A small worm pushes and pulls along its axis with up to 152 N. Its ball bearing, 22 mm outside and 8 mm bore, sits in an open seat and stands 0.1 mm proud of the face around it. Your part closes that seat and clamps the outer ring.

The face is 26 mm wide and has two M3 threads, 15 mm either side of the bearing's centre along its length. The bearing's outer ring begins at about 17.8 mm diameter. A 12 mm washer and a screw head turn with the inner ring and come out through the middle, so they need to stay free. Along its length the part may reach 20 mm from the centre. Production takes 200 a year, for use in a dry housing.

A flat plate with three holes does this, so I laser-cut it from 5052 sheet, 3.04 mm thick, and leave it bare in the dry housing. It is 26 × 39 mm with 8 mm corners, which matches the face's width.

The middle hole is 18 mm. That covers 2 mm of the outer ring all round, keeps off the inner ring and leaves 3 mm of air round the turning washer. Two 3.4 mm holes take the screws.

The thrust bends the plate between its screws, and the weakest section is across the hole, where two strips of 4 mm remain. Each screw takes 76 N of it. With the ring's push spread round its edge, the moment there is about 0.65 N m on 12.3 mm³, or 53 MPa.

Tightening bends the plate more. The screws draw it down over the ring's edge until its ends have come the 0.1 mm to the face. That takes about 450 N a screw on a lever of 4.3 mm, which is 1.9 N m or 157 MPa at the same section, and a firm pull beyond that brings it to about 170 MPa. Yield is typically 195 MPa in the H32 temper, but the guaranteed minimum is only 130 to 160 MPa, depending on the standard the sheet is sold to. A soft sheet therefore yields at its skin there and keeps a slight bend. The whole section gives way only at one and a half times its first yield, which is 195 MPa or more by the same sum, so the plate holds and goes on clamping, but with little to spare. The two screws then clamp the ring with some 900 N, well over the thrust, so the thrust adds little to this bend.

CAD program (build123d, mm):

```python
"""Bearing keeper."""

from build123d import *

LUG_W = 26
KEEPER_SCREW = 15
KEEPER_T = 3.04
WORM_BEARING = (8, 22, 7)
CLEAR = {3: 3.4, 4: 4.5, 5: 5.5, 6: 6.6, 10: 11}
CUT = Mode.SUBTRACT
WORM_SHOULDER = WORM_BEARING[1] - 3

with BuildPart() as keeper:
    with BuildSketch():
        RectangleRounded(LUG_W, 2 * KEEPER_SCREW + 9, 8)
        Circle(WORM_SHOULDER / 2 - 0.5, mode=CUT)
        with GridLocations(0, 2 * KEEPER_SCREW, 1, 2):
            Circle(CLEAR[3] / 2, mode=CUT)
    extrude(amount=KEEPER_T)

result = keeper.part
```
